Wanted: the input shaft of a three-stage planetary gear for robot knees and rolling joints, 12 a year.

Zero is the seat of the input bearing's inner ring; plus is toward the belt pulley.
- Input bearing 10 x 19 x 5 mm, from 0 to 5.
- Pulley: bore 10 mm, 3 mm keyway, from 5 to 19, held by an M4 end screw.
- First stage: three planets of 27 teeth, module 0.8, 20° pressure angle, in a ring of 75. Their teeth run from -7.6 to -1.6, and the shaft drives them.
- Below, the shaft passes through two hollow suns that float a little; the tighter bore is 10 mm.
- Tail bearing 6 x 13 x 5 mm, from -38.5 to -33.5, already pressed into the output hub, so the shaft must slide into it.

Bursts reach 4.7 N m, and the top speed is 13,900 rpm. The gear is greased for life.

Ring and planets leave a sun of 75 - 2 x 27 = 21 teeth. Its root is about 14.8 mm across. A separate pinion on a 10 mm shaft would keep 2.4 mm of wall, and about 1 mm over a keyway. I therefore cut the teeth on the shaft.

It is turned from pre-hardened 42CrMo4. The pinion is hobbed and nitrided: a hard skin with little distortion, which suits a slender shaft at this speed. The journals are ground afterwards.

Each planet takes 4.7/(3 x 0.0084) = 187 N. The 10 mm end sees 24 MPa in plain torsion, and the pulley's key 112 MPa.

Below the pinion the shaft is 9 mm, which leaves 0.5 mm all round in the tighter sun as it floats. The tail is 5.99 mm and slides into its bearing. Its shoulder stays 0.5 mm clear, so the input bearing alone locates the shaft. The top ends at 18.7, so the end screw clamps the pulley.

The model, in FreeCAD:

```python
"""Sun shaft. The large gear's input shaft, with the first sun cut on it."""

import math
import FreeCAD as App
import Part
from FreeCAD import Vector

BREAK = 0.5  # lead-in chamfer
SLIP = 0.02
PITCH = {3: 0.5, 4: 0.7, 5: 0.8, 6: 1.0}
KEYS = {3: (10, 1.8, 1.4), 4: (12, 2.5, 1.8)}  # DIN 6885 A, by width: length, depth in the shaft, depth in the hub
BEARINGS = {
    "Output bearing": (50, 66, 8),  # crossed rollers
    "Yaw bearing": (50, 80, 13),  # crossed rollers
    "Pitch bearing": (40, 52, 7),  # 6808
    "Fork bearing": (30, 42, 7),  # 6806
    "Input bearing": (10, 19, 5),  # 6800-2RZ C3, whose seals don't rub
    "Tail bearing": (6, 13, 5),  # 686 C3, shielded
    "Pitch tail bearing": (4, 13, 5),  # 624 C3, shielded
}
SMALL_GRIP = (0.004, 0.005)  # interference of k5 on the shaft and of K6 in the housing, which leave the fast bearings their play
LARGE_GRIP = (0.01, 0.02)  # of m5 and of N7
FITS = {kind: (d + grip[0], outside - grip[1], width) for kind, (d, outside, width) in BEARINGS.items() for grip in [SMALL_GRIP if d <= 10 else LARGE_GRIP]}
END_FLOAT = 0.25  # of each input shaft at its tail bearing
MODULE, PRESSURE_ANGLE = 0.8, 20
TOOTH_PLAY = 0.02
TRAINS = {  # teeth of the ring, and of sun and planet in the output stage and in both fast ones; profile shift of the fast suns; bores of the hollow suns
    "Large": dict(ring=75, output=(25, 25), fast=(21, 27), shift=0, output_pin=8, bores={"output": 13, "middle": 10}),
    "Small": dict(ring=60, output=(20, 20), fast=(15, 22), shift=0.55, output_pin=6, bores={"output": 9.5, "middle": 6.5}),
}
STAGES = ("output", "middle", "first")
PLANETS = {"output": (5, 10, 1.5, 18), "fast": (3, 6, 1, 10)}  # count, width, diameter of their needles, length of their pins
SIDE_PLAY = 0.1
CARRIER_T = 4
DISC_ROOM = 0.45
TRAIN_L = 32  # from the output carrier's face to the cover
COVER_LIP_T = 1
HUB_FACE = -COVER_LIP_T - TRAIN_L
LARGE_TAIL = HUB_FACE - 5.5
PULLEY_Z = 7
PULLEY_W = 12
PULLEY_KEY = 3


def sin(degrees):
    return math.sin(math.radians(degrees))


def cos(degrees):
    return math.cos(math.radians(degrees))


def tan(degrees):
    return math.tan(math.radians(degrees))


def corners(points):
    """An outline of (diameter, z) or (diameter, z, chamfer) as plain points in the XZ plane."""
    ring, out = [Vector(p[0] / 2, 0, p[1]) for p in points], []
    for k, here in enumerate(ring):
        size = points[k][2] if len(points[k]) > 2 else 0
        near = (ring[k - 1], ring[(k + 1) % len(ring)])
        out += [here + (other - here).normalize() * size for other in near] if size else [here]
    return out


def section(points):
    """Half section of a round piece about z."""
    outline = corners(points)
    return Part.Face(Part.makePolygon(outline + [outline[0]]))


def turned(points):
    return section(points).revolve(Vector(0, 0, 0), Vector(0, 0, 1), 360)


def drilled(d, depth):
    return [(d, -depth), (0, -depth - d / 2 / tan(59))]


def tapped(size, depth):
    """Blind thread, with the core hole running on under it."""
    core = size - PITCH[size]
    return turned([(0, 0), (size, 0), (size, -depth), (core, -depth), *drilled(core, depth + 1.6 * PITCH[size])])


def key_outline(width, r, z):
    """Outline of a key on a face that looks along -x, at radius r."""
    end = width / 2
    half = KEYS[width][0] / 2 - end
    a, b = Vector(-r, -end, z - half), Vector(-r, -end, z + half)
    c, d = Vector(-r, end, z + half), Vector(-r, end, z - half)
    return Part.Face(Part.Wire([
        Part.LineSegment(a, b).toShape(),
        Part.Arc(b, Vector(-r, 0, z + half + end), c).toShape(),
        Part.LineSegment(c, d).toShape(),
        Part.Arc(d, Vector(-r, 0, z - half - end), a).toShape(),
    ]))


def stage(train, name):
    """Sun teeth and heights of one stage. floor: the face of its carrier. top: the end of its pins."""
    k = STAGES.index(name)
    kind, floor = ("fast", stage(train, STAGES[k - 1])["top"] + DISC_ROOM + CARRIER_T) if k else ("output", 0)
    return dict(sun=TRAINS[train][kind][0], floor=floor, top=floor + PLANETS[kind][1] + 2 * SIDE_PLAY)


def tip_d(teeth):
    return MODULE * (teeth + 2)


def form_d(teeth):
    """Where the flanks begin."""
    return MODULE * math.hypot(teeth * cos(PRESSURE_ANGLE), teeth * sin(PRESSURE_ANGLE) - 2 / sin(PRESSURE_ANGLE))


def toothed(teeth):
    """Outline of an involute wheel with rounded roots, one tooth on +x."""
    d, low, high, clearance = MODULE * teeth, form_d(teeth), tip_d(teeth), MODULE / 4
    thickness = MODULE * math.pi / 2 - TOOTH_PLAY
    root = high - 4 * MODULE - 2 * clearance

    def involute(across):
        angle = math.acos(d * cos(PRESSURE_ANGLE) / across)
        return math.tan(angle) - angle

    def point(across, tooth, side=0):
        angle = math.tau * tooth / teeth + (side and side * (thickness / d + involute(d) - involute(across)))
        return Vector(across / 2 * math.cos(angle), across / 2 * math.sin(angle), 0)

    flank = (low, low + 0.4 * (high - low), high)
    arcs = []
    for k in range(teeth):
        arcs.append(Part.Arc(*(point(across, k, -1) for across in flank)))
        arcs.append(Part.Arc(point(high, k, -1), point(high, k), point(high, k, 1)))
        arcs.append(Part.Arc(*(point(across, k, 1) for across in flank[::-1])))
        arcs.append(Part.Arc(point(low, k, 1), point(root, k + 0.5), point(low, (k + 1) % teeth, -1)))
    return Part.Face(Part.Wire([arc.toShape() for arc in arcs]))


TAIL_W = FITS["Tail bearing"][2]
INPUT_JOURNAL, INPUT_SEAT, INPUT_W = FITS["Input bearing"]
INPUT_D = BEARINGS["Input bearing"][0]
SHAFT_TOP = PULLEY_Z + PULLEY_W - 0.3  # short of the pulley's face, so that the end screw clamps it
KEYSEAT = (PULLEY_KEY, INPUT_D / 2 - KEYS[PULLEY_KEY][1], PULLEY_Z + KEYS[PULLEY_KEY][0] / 2)  # the key's width, and the radius and height of its seat's floor


def shaft_head(head):
    """An input shaft from the shoulder under its bearing to the pulley."""
    return [(12, head), (INPUT_JOURNAL, head), (INPUT_JOURNAL, head + INPUT_W - 0.3), (INPUT_D - SLIP, head + INPUT_W), (INPUT_D - SLIP, SHAFT_TOP, BREAK), (0, SHAFT_TOP)]


LARGE_FIRST = stage("Large", "first")
PINION_Z = (HUB_FACE + LARGE_FIRST["floor"] + SIDE_PLAY, HUB_FACE + LARGE_FIRST["top"] - SIDE_PLAY)
PINION_CORE = 14  # inside the roots of the teeth
SUN_SHAFT_TAIL, SUN_SHAFT_NECK = BEARINGS["Tail bearing"][0] - 0.01, LARGE_TAIL + TAIL_W + 2 * END_FLOAT  # g6: it slides into its bearing
SUN_SHAFT = [(0, LARGE_TAIL), (SUN_SHAFT_TAIL, LARGE_TAIL, BREAK), (SUN_SHAFT_TAIL, SUN_SHAFT_NECK), (9, SUN_SHAFT_NECK, BREAK), (9, PINION_Z[0], BREAK),
             (PINION_CORE, PINION_Z[0]), (PINION_CORE, PINION_Z[1]), (12, PINION_Z[1], BREAK), *shaft_head(0)]

pinion = toothed(LARGE_FIRST["sun"]).extrude(Vector(0, 0, PINION_Z[1] - PINION_Z[0]))
pinion.translate(Vector(0, 0, PINION_Z[0]))
shaft = turned(SUN_SHAFT).fuse(pinion).removeSplitter()

shaft = shaft.cut(key_outline(*KEYSEAT).extrude(Vector(-PULLEY_KEY, 0, 0)))

thread = tapped(4, 10.5)
thread.translate(Vector(0, 0, SHAFT_TOP))
shaft = shaft.cut(thread)

result = shaft
Part.show(result)
```
